Holds a motor's brake between end bell (z = 0) and encoder cover (z = 38), both 57 square. x right, y up.

- Bell: spigot 51.96 × 3 with O-ring; M3 screws enter 6.8 at (15.2, 25.3) and opposite; 3 mm dowel at (25.3, −15.2).
- Brake magnet: 50.96 across, z = 12.5 to 35.5, three M3 screws from behind on radius 16.25 at 30°, 150°, 270°. Its 51 mm plates start at 3.75.
- Cover: bore 52, 3.5 deep, O-ring 50 × 1; M3 screws pass at (25.3, 15.2) and quarter turns.
- Encoder at z = 42.5: 2 mm dowels (±7.4, −14), M2.5 screws (±11.8, −14), (9.5, 16).
- Top: plug, 3.1 × 2.4, at z = 32.2; hood's M2.5 screws at z = 30.5, x = ±11.4.
- Shaft: 6.96.

Torque 3.6 N m. Lining dust mustn't reach the encoder. 20,000 a year.

Dust and alignment shape this part. A partition, 2.5 thick, closes the brake off from the encoder except for a hole round the shaft that starts at 9 mm and the plug's way through the hood. The magnet is screwed against it, so the partition also takes the 3.6 N m. Left open, the hole would let dust through a ring 1 mm wide round the shaft, and the window through a gap of up to 3 mm beside the plug. So a felt ring, 6.5 × 15 × 2, is glued to the partition's rear face once the housing is on the motor. Its bore is 0.46 under the shaft's 6.96, so it touches all round, and it overlaps the hole, 9.4 wide at that face, by 2.8 a side. A pad of soft EPDM foam, 9 across and 3 thick, is pierced to grip the plug and goes into the 7 mm window with it; that is wide enough to fill the window although the plug stands 0.7 behind its centre.

It is die-cast in A380, with 0.6° of outside draft, and turned from both ends. The main bore is 51.5, which clears the brake's plates by 0.25 a side. Only the last 3 mm narrow to 51, to centre the magnet. At the front a 52 mm recess takes the bell's spigot; at the rear a 51.96 spigot with an O-ring groove takes the cover.

Three cast pads rise 4.5 behind the rear face and are faced together, so the encoder stands level and clear of the brake screws' heads. They carry the dowel holes and M2.5 threads.

The front screws get blind M3 threads 8 deep. A 7 mm window on top lets the plug through.

The part in CadQuery (millimetres):

```python
"""Brake housing."""

from math import cos, radians, sin, tan
import cadquery as cq

FRAME = 57
AXIS_H = FRAME / 2
MOUNT_PITCH = 47.14
FLUTE_R = 5
EDGE_R = 1.2
HOUSING_Z = 76
COVER_Z = 114
HOUSING_L = COVER_Z - HOUSING_Z
SEAM = 0.5  # sets the chamfer where rear bell and brake housing meet: 0.7 as cast, of which facing leaves 0.3
LUG_X, LUG_Y = 25.3, 15.2
COVER_SCREWS = [(LUG_X, LUG_Y), (-LUG_Y, LUG_X), (-LUG_X, -LUG_Y), (LUG_Y, -LUG_X)]
TIE_SCREWS = [(x, -y) for x, y in COVER_SCREWS]
MOTOR_SCREWS, HOUSING_SCREWS = TIE_SCREWS[::2], TIE_SCREWS[1::2]  # two end in the rear bell, two go on into the brake housing
M3 = 3
M3_CLEAR = 3.4
M25 = 2.5
HOUSING_TAP = 8
HOUSING_DOWEL = MOTOR_SCREWS[0]
HOUSING_DOWEL_D = 3
DOWEL_GRIP = 0.02
DOWEL_CHAMFER = 0.3
HOUSING_DOWEL_DEPTH = 7
STOCK = 0.4
HOUSING_DRAFT = 0.6
CORE_DRAFT = 3
CAST_R = 0.8
LEAD_IN = 0.4  # chamfer on spigots, seats and shaft ends
SPIGOT_D, SPIGOT_BORE, SPIGOT_H, SPIGOT_PLAY, RECESS_H = 52, 47.4, 3, 0.04, 3.5
GROOVE_D = 50.4
GROOVE_W = 1.3
GROOVE_AT = 0.9
PARTITION_T, PARTITION_HOLE_D, HOUSING_BORE, BRAKE_SEAT_H = 2.5, 9, 51.5, 3  # a felt ring behind the partition shuts the hole round the shaft
BRAKE_WINDOW_D, BRAKE_WINDOW_Z = 7, 107.5  # over the brake's socket; foam round the plug shuts it
BRAKE_D = 51
COIL_ROOM_BORE = 25
COIL_ROOM_D = 40
COIL_ROOM_R = (COIL_ROOM_BORE + COIL_ROOM_D) / 4
PAD_W, PAD_H = 5.9, 4.5
DOWEL_D = 2
READER_Y = -14
EAR_DOWEL_X = 7.4
EAR_SCREW_X = 11.8
BOARD_STAY = (9.5, 16)  # a third screw, beside the socket
HOOD_Z = 115
HOOD_SCREW_PITCH = 17
HOOD_SCREW_SPAN = 22.8  # keeps a wall between their threads and the upper cover screw's hole


def polar(r, angle):
    return r * cos(radians(angle)), r * sin(radians(angle))


def lean(height, angle):
    return height * tan(radians(angle))


BRAKE_SCREWS = [polar(COIL_ROOM_R, a) for a in range(30, 360, 120)]
READER_SCREWS = [(-EAR_SCREW_X, READER_Y), (EAR_SCREW_X, READER_Y)]
BOARD_SCREWS = [*READER_SCREWS, BOARD_STAY]
DOWELS = [(-EAR_DOWEL_X, READER_Y), (EAR_DOWEL_X, READER_Y)]


def turned(corners):
    """A body of revolution about Z from corners (radius, height)."""
    return cq.Workplane("XZ").polyline(corners).close().revolve(360, (0, 0), (0, 1))


def fluted_outline():
    spread = MOUNT_PITCH - 2 * FLUTE_R + FRAME
    inner = MOUNT_PITCH / 2
    return (
        cq.Sketch()
        .rect(FRAME, FRAME)
        .rarray(spread, spread, 2, 2)
        .rect(FRAME, FRAME, mode="s")
        .reset()
        .vertices(cq.selectors.BoxSelector((-inner, -inner, -1), (inner, inner, 1)))
        .fillet(FLUTE_R)
        .reset()
        .vertices(">X or <X or >Y or <Y")
        .fillet(EDGE_R)
        .reset()
    )


def spigot(face):
    """A housing spigot with its O-ring groove; its bore stays as cast."""
    r, bore = (SPIGOT_D - SPIGOT_PLAY) / 2, SPIGOT_BORE / 2
    groove, top = face + GROOVE_AT, face + SPIGOT_H
    bore_top = bore + 0.3 * SPIGOT_H / (SPIGOT_H + STOCK)
    ring = turned([
        (bore - 2, face - 1), (r, face - 1), (r, groove), (GROOVE_D / 2, groove),
        (GROOVE_D / 2, groove + GROOVE_W), (r, groove + GROOVE_W), (r, top - LEAD_IN), (r - LEAD_IN, top),
        (bore_top, top), (bore, face), (bore - 2, face),
    ])
    return ring.edges(cq.selectors.RadiusNthSelector(1)).fillet(CAST_R)


# the drafted block, faced at both ends
housing = (
    cq.Workplane("XY")
    .placeSketch(fluted_outline())
    .extrude(HOUSING_L + 2 * STOCK, taper=HOUSING_DRAFT)
    .mirror("XY")
    .translate((0, 0, HOUSING_L + STOCK))
    .faces("<Z")
    .edges()
    .chamfer(SEAM + STOCK / 2)
    .intersect(cq.Workplane("XY").box(FRAME + 2, FRAME + 2, HOUSING_L, centered=(True, True, False)))
)
housing = housing.union(spigot(HOUSING_L))

# pads for the reader and its board
pads = (
    cq.Workplane("XY", origin=(0, 0, HOUSING_L))
    .pushPoints([(side * (EAR_DOWEL_X + EAR_SCREW_X) / 2, READER_Y) for side in (-1, 1)])
    .slot2D(EAR_SCREW_X - EAR_DOWEL_X + PAD_W, PAD_W)
    .pushPoints([BOARD_STAY])
    .circle(PAD_W / 2)
    .extrude(PAD_H, taper=CORE_DRAFT)
)
housing = (
    housing.union(pads)
    .edges(cq.selectors.BoxSelector((-20, -20, HOUSING_L - 0.1), (20, 20, HOUSING_L + 0.1), boundingbox=True))
    .fillet(0.5)
)

# the recess that takes a spigot and its O-ring, the bore and the brake's seat
floor = HOUSING_L - PARTITION_T
seat = floor - BRAKE_SEAT_H
step = (HOUSING_BORE - BRAKE_D) / 2
r = SPIGOT_D / 2
housing = housing.cut(turned([
    (0, -2), (r + LEAD_IN, -2), (r + LEAD_IN, 0), (r, LEAD_IN + 0.3), (r, RECESS_H),
    (HOUSING_BORE / 2, RECESS_H), (HOUSING_BORE / 2, seat - 2 * step), (BRAKE_D / 2, seat), (BRAKE_D / 2, floor), (0, floor),
]))

# a cast hole that widens towards the spigot
hole_start = floor - STOCK
housing = housing.cut(turned([
    (0, hole_start), (PARTITION_HOLE_D / 2, hole_start),
    (PARTITION_HOLE_D / 2 + lean(HOUSING_L - hole_start, CORE_DRAFT + 1), HOUSING_L), (0, HOUSING_L),
]))

housing = (
    housing.copyWorkplane(cq.Workplane("XY", origin=(0, 0, HOUSING_L + PAD_H)))
    .pushPoints(COVER_SCREWS + BRAKE_SCREWS)
    .hole(M3_CLEAR)
    .pushPoints(BOARD_SCREWS)
    .hole(M25)
    .pushPoints(DOWELS)
    .cskHole(DOWEL_D - DOWEL_GRIP, DOWEL_D + 2 * DOWEL_CHAMFER, 90)
)

for diameter, depth in ((M3, HOUSING_TAP), (M3 - 0.5, HOUSING_TAP + 1)):
    housing = housing.cut(cq.Workplane("XY").pushPoints(HOUSING_SCREWS).circle(diameter / 2).extrude(depth))

housing = (
    housing.copyWorkplane(cq.Workplane(cq.Plane(origin=(*HOUSING_DOWEL, 0), xDir=(1, 0, 0), normal=(0, 0, -1))))
    .pushPoints([(0, 0)])
    .cskHole(HOUSING_DOWEL_D - DOWEL_GRIP, HOUSING_DOWEL_D + 2 * DOWEL_CHAMFER, 90, depth=HOUSING_DOWEL_DEPTH)
)

# from above the motor's top, looking down: the hood's screws and the brake's window
hood_screw_z = HOOD_Z - HOOD_SCREW_PITCH / 2 - HOUSING_Z
top_face = cq.Workplane("XZ", origin=(0, AXIS_H + 1, 0))
hood_holes = (
    top_face.pushPoints([(-HOOD_SCREW_SPAN / 2, hood_screw_z), (HOOD_SCREW_SPAN / 2, hood_screw_z)])
    .circle(M25 / 2)
    .extrude(10)
)
housing = housing.cut(hood_holes)
window = (
    cq.Workplane("XZ", origin=(0, AXIS_H + 1, BRAKE_WINDOW_Z - HOUSING_Z))
    .circle(BRAKE_WINDOW_D / 2)
    .extrude(10)
)
housing = housing.cut(window)

result = housing
```
